- Keeps spray and waves out between a boat's hatch and its lift-off lid.
- Datum: the lid's outline, 447 x 157 mm, with one long side straight, the other slightly bowed, and rounded corners.
- It lies in a groove under the lid, from 3.1 to 11.6 mm inside that outline.
- The hatch has a tapered lip, 1.4 mm wide at its top, from 7.6 to 9 mm inside the outline. With the lid latched, the lip stops 4.9 mm below the groove's floor. Play in the latches can add about 0.6 mm.
- The lid must also go 0.8 mm further down by hand while the latches catch.
- Six finger latches share the closing force, so it must be low.
- Salt water, sun at the edge, shut for weeks. 1,200 a year.

Low closing force and a gap that varies both call for a thick, soft seal. I choose closed-cell EPDM sponge, of a grade that needs at most 35 kPa at a quarter squeezed.

At 8 mm thick it is squeezed 3.1 by the lip, or 39%. With the latches' play taken up, 31% remains. Pushed 0.8 further it still has 4.1 left, so it does not go solid.

Only the narrow lip presses on it, along a line about 1.04 m long. But the lip drags down the sponge beside it, so it works like a flat strip some 4 mm wide. Closed cells also push back about twice as hard at 39% as at a quarter, and three times as hard at 49%. Latched, that is up to 1,040 x 4 mm x 0.07 MPa, about 290 N, or some 50 N a latch. Pushed 0.8 further, at about 0.1 MPa, it is some 70 N a latch: a firm push of the palm beside each latch in turn, not of a fingertip. These are estimates for the stiffest sheet of the grade, so measure the push on a first ring before the year's sheet is ordered, and take a softer sheet if it is too much.

The band is 8 wide, which drops into the groove and leaves more than 2 mm of sponge each side of the lip. It is die cut from sheet as one closed ring, so there is no joint to leak, and stuck to the lid.

The part in FreeCAD (millimetres):

```python
"""Lid seal. The straight side of the lid's outline lies at y = 6, and x = 0 is the middle of its length.

The face at z = 8 is stuck to the lid; the lip presses on the one at z = 0.
"""

import math
import FreeCAD as App
import Part
from FreeCAD import Vector

HATCH_CORNER = 45
CORNER_U, CORNER_V, END_R, BOW_R = 174, (51, 107), 85, 1355  # centres of the corners and the arcs between them
SEAL_IN, SEAL_T = (3.3, 11.3), 8  # squeezed 39%, and 31% once the latches' play is taken up


def bulged_arc(start, end, radius):
    """The short arc from start to end that bulges to the right of the way there."""
    chord = end - start
    rise = radius - math.sqrt(radius**2 - (chord.Length / 2) ** 2)
    side = chord.cross(Vector(0, 0, 1)).normalize()
    return Part.Arc(start, (start + end) * 0.5 + side * rise, end).toShape()


def hatch_outline(inset=0):
    """The lid's outline, drawn in by inset: one long side is straight, the other slightly bowed."""
    near, far = CORNER_V
    a, b = Vector(-CORNER_U, near, 0), Vector(CORNER_U, near, 0)
    c, d = Vector(CORNER_U, far, 0), Vector(-CORNER_U, far, 0)
    wire = Part.Wire([
        Part.LineSegment(a, b).toShape(),
        bulged_arc(b, c, END_R),
        bulged_arc(c, d, BOW_R),
        bulged_arc(d, a, END_R),
    ])
    return Part.Face(wire).makeOffset2D(HATCH_CORNER - inset)


def hatch_band(outer, inner):
    return hatch_outline(outer).cut(hatch_outline(inner))


result = hatch_band(*SEAL_IN).extrude(Vector(0, 0, SEAL_T))
Part.show(result)
```
